Design the load-carrying body of a pull stud that lengthens an SK40 tool holder; 5,000 are needed a year. From the holder's 25 mm end face it reaches 28 mm into a 17 H7 counterbore and M16 x 2 thread, and stands 25 mm out at 25 mm diameter, with a 21.1 mm ring groove for hard claws (flank 15° off square, outer edge at 13.6 mm, open down to 8 mm), while the outermost 7 mm is a 23 mm seat for a snap-on guard ring, whose lip needs a groove 2 mm wide and 0.5 mm deep at the seat's inner end. It must take 15 kN of repeated pull by the claws or by an M16 x 2 draw bolt reaching 18 mm in through a plain 16.5 mm entry, 50 Nm from a 19 mm spanner with 6 mm jaws, and 40 bar coolant bound for the holder's 7 mm bore.

The claws want a hard flank and the threads want tough steel, so I turn the body from 16MnCr5 and case-harden only the outside of the head. The smallest loaded shank section is the 13.2 mm relief around the 7 mm passage: 98 mm², or 153 MPa at 15 kN.

The flange is 6.5 mm high. The spanner slots start 2 mm above the seating face, so that face stays unbroken and can hold coolant. They are 8 mm wide to take the jaws, and so run on into the groove floor. The female thread ends behind them in a smooth 16.3 mm groove, which leaves 1.3 mm of wall; its 1.2 mm radii keep a sharp drill corner out of that wall.

The pilot is ground to 16.98 mm for the H7 counterbore. An undercut beside it frees the wheel's corner, and 60° centres at both ends carry the body for grinding.

The model, in build123d:

```python
"""Stud body."""

from math import radians, tan
from build123d import *

HEAD_D, HEAD_H = 25, 25
BAND_LEAD, LEAD_ANGLE = 0.7, 30
FLANK_Z, FLANK_ANGLE = 13.6, 15  # the spindle's gripper pulls here
FLANK_EDGE_R, FLANK_R = 0.4, 0.5  # the small root lets a close claw reach the flank
GROOVE_D, GROOVE_R = 21.1, 1
FLANGE_D, FLANGE_H, FLANGE_CHAMFER = 25, 6.5, 0.6
SEATING_CHAMFER = 0.3
FLATS_AF, FLAT_W, FLAT_R, COLLAR_H = 18.9, 8, 0.5, 2
SHANK_L = 28
PILOT_D, PILOT_L = 16.98, 5.5  # 17 f7, in the holder's 17 H7
UNDERCUT_D, UNDERCUT_W, UNDERCUT_R = 16.4, 1, 0.8  # wheel run-out, after DIN 509 form F
RECESS_H, RECESS_ANGLE = 0.1, 3  # its relief of the seating face, at the finishing insert's lead
RELIEF_D, RELIEF_END, RELIEF_R = 13.2, 11.5, 1.2
TIP_D, TIP_L, TIP_R = 12.6, 1.2, 1
THREAD_D, PITCH, THREAD_ANGLE, TURNS = 16, 2, 60, 9
MALE_PLAY, FEMALE_PLAY = 0.12, 0.1  # on the diameter: the middle of 6g and of 6H
MALE_D, MALE_START = THREAD_D - MALE_PLAY, -27.5
MALE_ROOT_D, MALE_ROOT_W = 13.55 - MALE_PLAY, PITCH / 6
CORE_D = THREAD_D - PITCH
FEMALE_ROOT_D, FEMALE_ROOT_W = THREAD_D + FEMALE_PLAY, PITCH / 8
ENTRY_D, ENTRY_L = 16.5, 2.5
FEMALE_L, CORE_L, DRILL_ANGLE = 19, 21, 140
RUN_OUT_D, RUN_OUT_L, RUN_OUT_R = 16.3, 3, 1.2  # the thread ends in this smooth groove
PASSAGE_D = 7  # for coolant
MOUTH_D, CENTRE_ANGLE = 17.5, 60
CENTRE_D = 8.5  # in the tip
SEAT_D, SEAT_CHAMFER = 23, 0.2
RING_W = 7
LIP_H, LIP_W, LIP_R = 0.5, 2, 0.2  # the square groove for the ring's lip
SHOULDER_Z = HEAD_H - RING_W
CORE_Z = HEAD_H - CORE_L


def rise(run, angle):
    return run * tan(radians(angle))


def seat_outline(stock=0):
    """End face to head band: the ring's seat and lip groove. Stock is left for grinding."""
    seat, floor = SEAT_D / 2, SEAT_D / 2 - LIP_H
    return [(seat - SEAT_CHAMFER, HEAD_H, 0),
            (seat, HEAD_H - SEAT_CHAMFER, 0),
            (seat, SHOULDER_Z + LIP_W, 0),
            (floor, SHOULDER_Z + LIP_W, LIP_R),
            (floor, SHOULDER_Z, LIP_R),
            (HEAD_D / 2 - rise(BAND_LEAD, LEAD_ANGLE), SHOULDER_Z, 0),
            (HEAD_D / 2 + stock, SHOULDER_Z - BAND_LEAD - rise(stock, 90 - LEAD_ANGLE), 0)]


def groove_outline(stock=0):
    """Pulling flank, ring groove and the flange's front."""
    floor, rim = GROOVE_D / 2, FLANGE_D / 2
    return [(HEAD_D / 2 + stock, FLANK_Z - stock + rise(stock, FLANK_ANGLE), FLANK_EDGE_R),
            (floor, FLANK_Z - stock - rise(HEAD_D / 2 - floor, FLANK_ANGLE), FLANK_R),
            (floor, FLANGE_H, GROOVE_R),
            (rim - FLANGE_CHAMFER, FLANGE_H, 0),
            (rim, FLANGE_H - FLANGE_CHAMFER, 0)]


def pilot_outline(stock=0):
    """Seating face, undercut and pilot."""
    rim, undercut, pilot = FLANGE_D / 2, UNDERCUT_D / 2, PILOT_D / 2 + stock
    return [(rim, SEATING_CHAMFER, 0),
            (rim - SEATING_CHAMFER - stock, -stock, 0),
            (undercut + rise(RECESS_H + stock, 90 - RECESS_ANGLE), -stock, 0),
            (undercut, RECESS_H, UNDERCUT_R),
            (undercut, -UNDERCUT_W, 0),
            (pilot, -UNDERCUT_W - (pilot - undercut), 0),
            (pilot, stock - PILOT_L, 0)]


def screw_outline():
    """Relief, thread blank and tip."""
    relief, major, tip = RELIEF_D / 2, MALE_D / 2, TIP_D / 2
    return [(relief, -PILOT_L - (PILOT_D / 2 - relief), RELIEF_R),
            (relief, -RELIEF_END, RELIEF_R),
            (major, -RELIEF_END - rise(major - relief, 90 - LEAD_ANGLE), 0),
            (major, TIP_L - SHANK_L + rise(major - tip, 90 - LEAD_ANGLE), 0),
            (tip, TIP_L - SHANK_L, 0),
            (tip, -SHANK_L, TIP_R),
            (CENTRE_D / 2, -SHANK_L, 0)]


def entry_outline():
    """Grinding centre and the plain mouth that guides the draw bolt into its thread."""
    mouth, entry, core = MOUTH_D / 2, ENTRY_D / 2, CORE_D / 2
    return [(mouth, HEAD_H, 0),
            (entry, HEAD_H - rise(mouth - entry, 90 - CENTRE_ANGLE / 2), 0),
            (entry, HEAD_H - ENTRY_L, 0),
            (core, HEAD_H - ENTRY_L - (entry - core), 0)]


def run_out_outline():
    """The groove at the female thread's end, blended into the core drill's cone."""
    core, floor = CORE_D / 2, RUN_OUT_D / 2
    return [(core, CORE_Z + RUN_OUT_L + rise(floor - core, THREAD_ANGLE / 2), 0),
            (floor, CORE_Z + RUN_OUT_L, RUN_OUT_R),
            (floor, CORE_Z + rise(floor - core, 90 - DRILL_ANGLE / 2), RUN_OUT_R),
            (0, CORE_Z - rise(core, 90 - DRILL_ANGLE / 2), 0)]


def half_section(corners):
    with BuildSketch(Plane.XZ) as section:
        with BuildLine():
            FilletPolyline(*[c[:2] for c in corners], radius=[c[2] for c in corners], close=True)
        make_face()
    return section.sketch


def thread_turn(root_d, root_w, open_d):
    """One turn of a thread's groove, rising from z = 0."""
    open_w = root_w + rise(abs(open_d - root_d), THREAD_ANGLE / 2)
    with BuildPart() as turn:
        with BuildSketch(Plane.XZ):
            Polygon((root_d / 2, -root_w / 2), (open_d / 2, -open_w / 2),
                    (open_d / 2, open_w / 2), (root_d / 2, root_w / 2), align=None)
        with BuildLine():
            Helix(PITCH, PITCH, root_d / 2)
        sweep(is_frenet=True)
    return turn.part


outside = seat_outline() + groove_outline() + pilot_outline() + screw_outline()
with BuildPart() as body:
    revolve(half_section([(0, HEAD_H, 0), *outside, (0, -SHANK_L, 0)]), Axis.Z)
    # Draw-bolt bore
    revolve(half_section([(0, HEAD_H, 0), *entry_outline(), *run_out_outline()]), Axis.Z, mode=Mode.SUBTRACT)
    # Coolant passage
    with Locations(Plane((0, 0, -SHANK_L), z_dir=(0, 0, -1))):
        CounterSinkHole(PASSAGE_D / 2, CENTRE_D / 2, counter_sink_angle=CENTRE_ANGLE)
    # Spanner flats
    with BuildSketch(Plane.YZ):
        with Locations((0, COLLAR_H + FLAT_W / 2)), GridLocations(FLATS_AF + FLAT_W, 0, 2, 1):
            RectangleRounded(FLAT_W, FLAT_W, FLAT_R)
    extrude(amount=FLANGE_D / 2, both=True, mode=Mode.SUBTRACT)
    # Male thread, then female thread
    with Locations(*[(0, 0, MALE_START + k * PITCH) for k in range(TURNS)]):
        add(thread_turn(MALE_ROOT_D, MALE_ROOT_W, MALE_D + 0.2), mode=Mode.SUBTRACT)
    with Locations(*[(0, 0, HEAD_H - FEMALE_L + k * PITCH) for k in range(TURNS)]):
        add(thread_turn(FEMALE_ROOT_D, FEMALE_ROOT_W, CORE_D - 0.2), mode=Mode.SUBTRACT)

result = body.part
```
